A fan's air intake is closed by a round wire guard: a spiral of 3 mm wire with 12 mm slots. Twelve spokes hold the spiral in shape and fasten the guard to the fan's housing. Design the spoke. With 150 guards a year, that makes 1,800.

All radii are from the fan's axis:
- one M6 screw at 340 mm, with a 12 mm washer, on a flat seat; the housing that holds it is HDPE
- the spiral's turns, from 48 to 318 mm, lie across the spoke's outer face and are joined to it
- a steel disc of 90 mm in the middle, joined to the same face
- the slots must keep their width, and the air should be hindered as little as possible

The guard comes off with a spanner for cleaning. It stands in rain, dust and spray.

One bent wire can be spoke and screw eye in one. I bend 4 mm steel wire into a hairpin: the bend is the eye, and its two legs run 308 mm inward, from 2 mm beyond the screw at 340 mm to a radius of 34. They lap the central disc by 11 mm for their welds.

The legs stand 10.4 mm apart between centres. That leaves 6.4 mm between the wires for the M6 screw, and the 12 mm washer bears on the wire on both sides. No lug has to be cut, drilled and welded on, which counts at 1,800 a year.

Two legs also give each turn of the spiral two welds at every spoke, so it cannot tilt and its slots stay even. The whole spoke is only 14.4 mm wide in the air's way. It is S235, which welds readily, and is coated once the guard is complete.

A bend centred on the screw would be too tight: outward, the screw would have only 0.2 mm of play. HDPE grows by about 0.15 mm per metre and kelvin, steel by 0.012. In a housing 20 K warmer than at first fitting, the screws stand 340 x 20 x 0.000138 = 0.9 mm further out than the eyes, and a guard taken off for cleaning wouldn't go back on. So the bend lies 2 mm further out. The screw has 2.2 mm of play outward, and the washer bears on the two straight legs.

The model, in FreeCAD:

```python
"""Guard spoke. The origin is on the screw's axis, at mid-wire; the fan's axis is at x = -340, and the spiral lies on the +z side."""

import FreeCAD as App
import Part
from FreeCAD import Vector

RIGHT = Vector(1, 0, 0)
GUARD_SCREW_R = 340
SPOKE_D = 4
SPOKE_GAP = 10.4
SPOKE_END = 34
EYE_SHIFT = 2  # the bend lies so far beyond the screw, which a warm housing carries outward
GUARD_LEG = GUARD_SCREW_R - SPOKE_END
leg = GUARD_LEG

half = SPOKE_GAP / 2
legs = [
    Part.makeCylinder(SPOKE_D / 2, leg + EYE_SHIFT, Vector(-leg, y, 0), RIGHT)
    for y in (-half, half)
]
section = Part.Face(Part.Wire(Part.makeCircle(SPOKE_D / 2, Vector(EYE_SHIFT, -half, 0), RIGHT)))
bend = section.revolve(Vector(EYE_SHIFT, 0, 0), Vector(0, 0, 1), 180)
spoke = bend.multiFuse(legs).removeSplitter()

result = spoke
Part.show(result)
```
